A tailstock pedestal stands on four rail carriages, two on each side. Each side needs a foot that joins pedestal and carriages. Positions run along the rail from the pedestal's front face, forward being positive.

- The welded steel pedestal stands on the foot from −230 to 0 mm.
- Carriages are centred at −278 and +48 mm. Each has four M10 threads, 72 mm across the rail by 52 mm along it, 16 mm deep.
- A rail clamp, 39 mm long, is centred at +125 mm on one side only. It has two M6 threads, 22 mm apart across the rail.
- The mandrel's overhang loads each front carriage with 7.0 kN down and each rear one with 2.1 kN up.
- Both carriages must lie in one plane.
- 24 feet a year.

The front carriage sits 48 mm ahead of the pedestal, so the foot is a short cantilever: 7.0 kN × 48 mm = 336 N m. A bar 100 × 20 mm sees 50 MPa there and bends about 0.02 mm. At 12 mm thick it would see 140 MPa and bend nearly 0.09 mm, which the spindle would show.

It is S235, sawn from 100 × 25 mm bright flat bar to 475 mm, and welded to the pedestal. Planing the underside, down to 20 mm thick, and drilling follow, so that weld distortion does not reach the carriages.

The bar runs from −325 to +150 mm, which covers the screws of both carriages and the whole clamp. Eight 11 mm holes and two of 6.6 mm let the screws go in from above. Both feet get the clamp's holes, so there is no left or right one.

The part in FreeCAD (millimetres):

```python
"""Tailstock sole."""

import FreeCAD as App
import Part
from FreeCAD import Vector


def grid(d, xs, ys):
    """A pattern of screws of one thread."""
    return d, tuple((x, y) for x in xs for y in ys)


CLEARANCE = {3: 3.4, 4: 4.5, 5: 5.5, 6: 6.6, 8: 9, 10: 11, 12: 13.5, 14: 15.5, 16: 17.5, 20: 22, 24: 25}
BEAM = (100, 150, 8, 16)
CARRIAGE_YS, CARRIAGE_BOLTS, CLAMP_Y, CLAMP_BOLTS = (-278, 48), grid(10, (-36, 36), (-26, 26)), 125, grid(6, (-11, 11), (0,))  # flanged carriage, size 30: M10 on 72 x 52
SOLE_T = 20
TAIL_SOLE = (-325, 150)


def cleared(bolts, depth, at):
    d, spots = bolts
    return [Part.makeCylinder(CLEARANCE[d] / 2, depth, at + Vector(x, y, -depth)) for x, y in spots]


def sole_bar(span, width=BEAM[0]):
    return Part.makeBox(width, span[1] - span[0], SOLE_T, Vector(-width / 2, span[0], 0))


def make_tailstock_sole():
    sole = sole_bar(TAIL_SOLE)
    holes = []
    for y in CARRIAGE_YS:
        holes += cleared(CARRIAGE_BOLTS, SOLE_T, Vector(0, y, SOLE_T))
    holes += cleared(CLAMP_BOLTS, SOLE_T, Vector(0, CLAMP_Y, SOLE_T))
    return sole.cut(holes)


result = make_tailstock_sole()
Part.show(result)
```
